Two free-rolling rear wheels of a toy car, 30 mm across, share one axle. All x positions are from the car's middle and apply on both sides.

- Bearings: 2.2 mm holes in the plastic chassis walls, x 28.7 to 30.2.
- Wheels: press bores of 1.97 mm, x 30.4 to 34.6. A hub cap's peg closes the bore at x 34.7.
- The wheels touch the floor at about x 35.5.
- Load: a child leans on the car with 50 N, at worst all on this axle, so 25 N a wheel.
- Speed: about 170 rpm, greased, indoors.
- The axle goes in from one side through both walls before the wheels are pressed on.
- Quantity: 200,000 a year.

The bores call for 2 mm wire, so the question is whether that is strong enough. From the middle of the chassis wall to the wheel's contact is 6 mm: 25 N x 6 mm / 0.785 mm³ = 190 MPa. Cold-drawn C10C takes that without a permanent bend.

I make it 69 mm long. Each end then stops at x 34.5, which uses 4.1 mm of the press bore and stays 0.2 mm short of the cap's peg. There is no head, because the axle has to pass both walls and the wheels keep it in place.

For that the wheels must grip, and on plain ends they might not: the bores are only 0.03 mm under the wire, which moulding tolerance and creep can use up. A wheel could then come off in a child's hands. So each end has a straight knurl on its last 3.5 mm, 2.1 mm over the crests, rolled on after the pin is cut and pointed. It bites 0.065 mm a side into the wheel, and still 0.05 mm if the bore has opened to the wire's 2 mm. It passes the 2.2 mm holes and ends 0.8 mm outside the wall, so it doesn't run in the bearing.

Both ends are chamfered, 0.2 mm on the radius over 0.3 mm, and the knurl's crests rise over the next 0.3 mm, so that they find the wheel bores and don't shave them. A header cuts and points such a pin from coil in one pass, with no turning.

The part in build123d (millimetres):

```python
"""Rear axle, drawn along z from one end; the car's middle is at z = 34.5."""

from build123d import *

PIN_D = 2  # the wire's diameter
REAR_AXLE_L = 69
KNURL_D, KNURL_L, KNURL_CRESTS = 2.1, 3.5, 16  # over the crests, length from each end, and number of crests


def outline(points, radius=0):
    """A polygon. A third number in a point is that corner's own radius."""
    if sum(a[0] * b[1] - b[0] * a[1] for a, b in zip(points, [*points[1:], points[0]])) < 0:
        points = points[::-1]
    with BuildSketch() as sketch:
        Polygon(*[p[:2] for p in points], align=None)
        for p in points:
            if r := p[2] if len(p) > 2 else radius:
                fillet(sketch.vertices().sort_by_distance((*p[:2], 0))[0], r)
    return sketch.sketch


def turned(points, mode=Mode.ADD):
    """Revolves a half section (radius, z) about z."""
    return revolve((Plane.XZ * outline(points)).faces(), Axis.Z, mode=mode)


def pin_section(length, d=PIN_D, head=None):
    """A head, (across, high), lies under z = 0."""
    under = [(0, -head[1]), (head[0] / 2 - 0.2, -head[1]), (head[0] / 2, 0.2 - head[1]), (head[0] / 2, 0), (d / 2, 0)] if head else [(0, 0), (d / 2 - 0.2, 0), (d / 2, 0.3)]
    return [*under, (d / 2, length - 0.3), (d / 2 - 0.2, length), (0, length)]


def knurled_pin(length):
    """A headless pin with a straight knurl at each end, whose crests rise behind the chamfer."""
    r, crest = PIN_D / 2, KNURL_D / 2
    root = 2 * r - crest  # rolling sinks the grooves as far as it raises the crests
    section = pin_section(length)
    raised = [(crest, 0.6), (crest, KNURL_L - 0.1), (r, KNURL_L - 0.1)]  # the grooves run out just past the crests
    groove = outline([(root, 0), (root + 0.2, -0.36), (root + 0.2, 0.36)])
    with BuildPart() as pin:
        turned([*section[:3], *raised, *[(x, length - z) for x, z in raised[::-1]], *section[3:]])
        for end in (0, length):
            for k in range(KNURL_CRESTS):
                extrude(Pos(0, 0, end) * Rot(0, 0, 360 * (k + 0.5) / KNURL_CRESTS) * groove, KNURL_L, both=True, mode=Mode.SUBTRACT)
    return pin.part


result = knurled_pin(REAR_AXLE_L)
```
